This part closes the output carrier of a planetary gearbox and holds the free ends of three planet pins. The datum is the carrier's axis and the end face of its three posts. The pins are 6 mm across, sit 13.4 mm from the axis at 0°, 120° and 240°, and stand 2.6 mm out of that face; each loads this part with up to 510 N at the gearbox's peak of 40 N m, and with 730 N when the motor stalls at 57 N m. The posts have six M3 threads 16.3 mm from the axis, 13° to each side of 60°, 180° and 300°. A sun gear 11.5 mm across passes through the middle. A thrust washer, 18 mm outside, 13 mm inside and 1.5 mm thick, must be held so that its far face lies 3.5 mm from the datum; the next carrier turns 3.7 mm from it. Ring gear tips lie on 42.2 mm. 10,000 a year, each to fit any carrier.

Pin position decides this part. Any cheek must go on any carrier, so the three seats are reamed in one setting and their axes lie within 0.012 mm.

It is a turned disc of 42CrMo4, 41 mm across and 3.2 mm thick, which leaves 0.6 mm to the ring's tips and 0.5 mm to the next carrier. The seats are 5.99 mm for a light press and 2.65 mm deep. Each ends on a ledge round a 5.4 mm hole, so a pin can't creep out. At 510 N the pressure on a seat is under 40 MPa, and in a stall, at 730 N, under 60 MPa, which the steel bears easily.

A recess 18.2 mm across and 1.2 mm deep holds the thrust washer 0.3 mm proud. It leaves 1.3 mm of steel beside each pin seat. The six M3 screws are countersunk, because raised heads would strike the next carrier. The 13 mm bore clears the sun by 0.7 mm all round.

The model, in CadQuery:

```python
"""Output cheek."""

from math import cos, radians, sin
import cadquery as cq

edge_break = 0.3
light_press = 0.01
case_hole = 3.4
module = 0.4
planets = 3
sun2_z = 27
planet2_z = 40
planet2_w = 13
pin2_d = 6
pin2_l = 19.8
washer_t, washer_play, end_play = 0.3, 0.1, 0.05
cheek_t, cheek_bore = 3.2, 13
carrier2_d = 41
post2_r = 16.3
post2_spread = (-13, 13)
pin_seat_l, pin_ledge, pin_edge = 3.5, 0.3, 0.2  # pin_seat_l is the depth of the pin's other seat, in the carrier; there and here a ledge shuts the pin in
cheek_head_d = 6.72
cheek_sink = 0.1
thrust_d = 18
thrust_t = 1.5
thrust_proud = 0.3
orbit2 = module * (sun2_z + planet2_z) / 2
planet_angles = [360 * k / planets for k in range(planets)]
post2_h = planet2_w + 2 * (washer_t + end_play)
cheek_seat_l = pin2_l - pin_seat_l - post2_h + end_play
thrust_seat_d, thrust_sunk = thrust_d + 2 * washer_play, thrust_t - thrust_proud


def polar(r, angle):
    return r * cos(radians(angle)), r * sin(radians(angle))


post2_screws = [polar(post2_r, a + 180 / planets + s) for a in planet_angles for s in post2_spread]
pins = [polar(orbit2, a) for a in planet_angles]

bottom = cq.Workplane("XY")
top = cq.Workplane("XY", origin=(0, 0, cheek_t))

plate = (
    cq.Workplane("XY")
    .circle(carrier2_d / 2)
    .extrude(cheek_t)
    .edges("%CIRCLE")
    .chamfer(edge_break)
    .copyWorkplane(top)
    .cboreHole(cheek_bore, thrust_seat_d, thrust_sunk)
    .faces(">Z")
    .edges(cq.selectors.RadiusNthSelector(0))
    .chamfer(pin_edge)
)

# Drilled through and reamed to a ledge; it runs from z = 0 toward +z.
plate = (
    plate.copyWorkplane(bottom)
    .pushPoints(pins)
    .circle((pin2_d - light_press) / 2)
    .cutBlind(cheek_seat_l)
    .faces("<Z")
    .edges(cq.selectors.RadiusNthSelector(0))
    .chamfer(pin_edge)
    .copyWorkplane(bottom)
    .pushPoints(pins)
    .circle(pin2_d / 2 - pin_ledge)
    .cutBlind(cheek_t)
)

plate = (
    plate.copyWorkplane(top)
    .pushPoints(post2_screws)
    .cskHole(case_hole, cheek_head_d + 2 * cheek_sink, 90)
)

result = plate
```
